- Closes the underside of a robot's cast base, below the main motor and its wiring. It comes off for service before the robot is bolted down.
- Datum: the main axis, x forward.
- It lies in a recess 7 mm deep in the mounting face. The recess is a circle of 93 mm radius, joined at the rear to a straight part 120 mm wide that ends at x = −130. All corners have 11 mm radius.
- A ledge 11 mm wide runs round the recess. At x = −113 on the centre line, a round notch of 26 mm cuts into it.
- M4 threads in the ledge: (76, ±43), (0, ±87) and (−122, ±44).
- Nothing may stand below the mounting face, which rests on a flat floor plate.
- No load but its own weight. Indoors, IP40.
- 1,500 a year.

The plate carries nothing, so the recess sets its shape. The outline follows the recess 0.6 mm inside it, enough for it to drop in without fitting. It still laps the notch at the rear by more than 3 mm.

The depth is shared out as follows: 4 mm of plate and 2.2 mm for an M4 button head leave 0.8 mm to the floor. The holes therefore need no countersinks. Six plain holes of 4.5 mm match the threads; the tightest leave a little under 3 mm of metal to the edge, which is enough for a cover without load.

Mild steel is the cheap choice, since the plate is never seen. The outline mixes arcs and straights, so it is laser cut, with the holes in the same run. It is then tumbled and zinc plated against damp from the floor.

The model, in CadQuery:

```python
"""Bottom plate."""

import math
import cadquery as cq

BOTTOM_D = 186
BOTTOM_TAIL = 130
BOTTOM_W = 120
BOTTOM_T = 4
BOTTOM_SCREWS = [(x, s * y) for x, y in ((76, 43), (0, 87), (-122, 44)) for s in (-1, 1)]
THREAD = {2: (0.4, 2.4, 3.8, 1.5), 2.5: (0.45, 2.9, 4.5, 2), 3: (0.5, 3.4, 5.5, 2.5), 4: (0.7, 4.5, 7, 3), 5: (0.8, 5.5, 8.5, 4),
          6: (1, 6.6, 10, 5), 8: (1.25, 9, 13, 6)}


def bottom_outline(inset):
    r, half, tail = BOTTOM_D / 2 - inset, BOTTOM_W / 2 - inset, inset - BOTTOM_TAIL
    x = -math.sqrt(r * r - half * half)
    return (
        cq.Workplane("XY")
        .moveTo(x, -half)
        .threePointArc((r, 0), (x, half))
        .lineTo(tail, half)
        .lineTo(tail, -half)
        .close()
    )


plate = (
    bottom_outline(0.6)
    .extrude(BOTTOM_T)
    .edges("|Z")
    .fillet(11)
    .faces(">Z")
    .workplane(origin=(0, 0, 0))
    .pushPoints(BOTTOM_SCREWS)
    .hole(THREAD[4][1])
)

result = plate
```
